Design the conductor that carries a lithium cell's positive current through its lid. Heights are from the lid's underside, up positive.

- Current: 280 A continuous.
- Lid: 3.5 mm thick, with an 18.2 mm hole. The post may not touch it.
- Outside, the cell pattern asks for a round post 16 mm across, its top at +6.6 mm.
- A square metal ring, 2 mm thick with a 16.16 mm bore, lies flush with that top and holds the post up.
- Under the lid lies a rubber seal, 21.2 mm across and 2.1 mm thick when free. Round it is a plastic insulator, 1.5 mm thick with a 24.2 mm hole. The post must squeeze the seal by 10 to 30%.
- An insulator wall stands 15.3 mm from the axis.
- An aluminium connector, 1.5 mm thick, joins below; an aluminium terminal block, 2.5 mm thick there, joins above. Each has a 5 mm centring hole.
- The block passes on 1,000 N up or down, up to 15 mm off the axis.
- Ten years in electrolyte at cathode potential.
- 2,000,000 a year.

Aluminium suits the cathode's potential and welds to the connector and the block, so the post is one cold-headed piece of 1050, with no joint inside it. Its 16 mm shank has 201 mm2, or 1.4 A/mm2 at 280 A, and leaves 1.1 mm all round in the lid's hole.

The flange is 28 mm across. It covers the seal and lands 1.9 mm wide on the insulator, which stops the squeeze at 0.6 / 2.1 = 29%. Pips 4.85 mm across and 1.5 mm long centre the connector and the block. A 0.2 mm chamfer at the top takes the ring's weld bead.

The flange is the weak spot, so it is 5 mm thick. An upward pull of 1,000 N at 15 mm loads its edge with 1,000 / (2 pi x 13) + 15,000 / (pi x 13²) = 40 N/mm. As a radial strip, it sees 6 x 40 x 5 x 13/8 / 5², or 78 MPa, at the shank, and 1050-H14 yields at about 105 MPa. A 3 mm flange would see about 220 MPa, twice the yield.

The 2 mm more set the connector lower, 2.8 mm above the cell's rolls. The rolls' tabs, folded in between, need 4.2 mm, so the rolls' designer is asked to make them 1.5 mm shorter, which takes the cell from 284 to 282 Ah. The insulator's designer is asked for a skirt 2 mm deeper, to reach past the connector's edges, and for pads 1.5 mm deeper, to keep the rolls down. A pull test must confirm the flange before tooling.

The part in build123d (millimetres):

```python
"""Positive post. Z = 0 is the flange's underside, 6.5 mm below the lid's; up is positive."""

from build123d import *

HEIGHT = 204.5
POST_D = 16
POST_TOP = 207.2
FILM = 0.1
PATCH_T = 0.3
LID_T = 3.5  # 120 MPa at the hole's edge with 1000 N on a post
FLANGE_D, FLANGE_T, POST_CAP_H, POST_EDGE = 28, 5, 6, 0.2  # flange: 78 MPa at the shank with 1000 N at 15 mm
PIP_D = 4.85
PIP_H = 1.5
INS_T = 1.5
LID_TOP = HEIGHT - PATCH_T - FILM
LID_UNDER = LID_TOP - LID_T
FLANGE_TOP = LID_UNDER - INS_T
POST_FOOT = FLANGE_TOP - FLANGE_T
POST_H = POST_TOP - POST_FOOT


def make_negative_post_foot():
    with BuildPart() as foot:
        for d, height in ((FLANGE_D, FLANGE_T), (POST_D, POST_H - POST_CAP_H), (PIP_D, -PIP_H)):
            with BuildSketch():
                Circle(d / 2)
            extrude(amount=height)
    return foot.part


def post_top(spigot_d, spigot_h):
    """A post's upper end, with the spigot that centres its terminal piece."""
    with BuildPart() as top:
        with BuildSketch():
            Circle(POST_D / 2)
        extrude(amount=POST_CAP_H)
        chamfer(top.edges().group_by(Axis.Z)[-1], POST_EDGE)
        with BuildSketch():
            Circle(spigot_d / 2)
        extrude(amount=POST_CAP_H + spigot_h)
    return top.part


with BuildPart() as post:
    add(make_negative_post_foot())
    add(Pos(0, 0, POST_H - POST_CAP_H) * post_top(PIP_D, PIP_H))

result = post.part
```
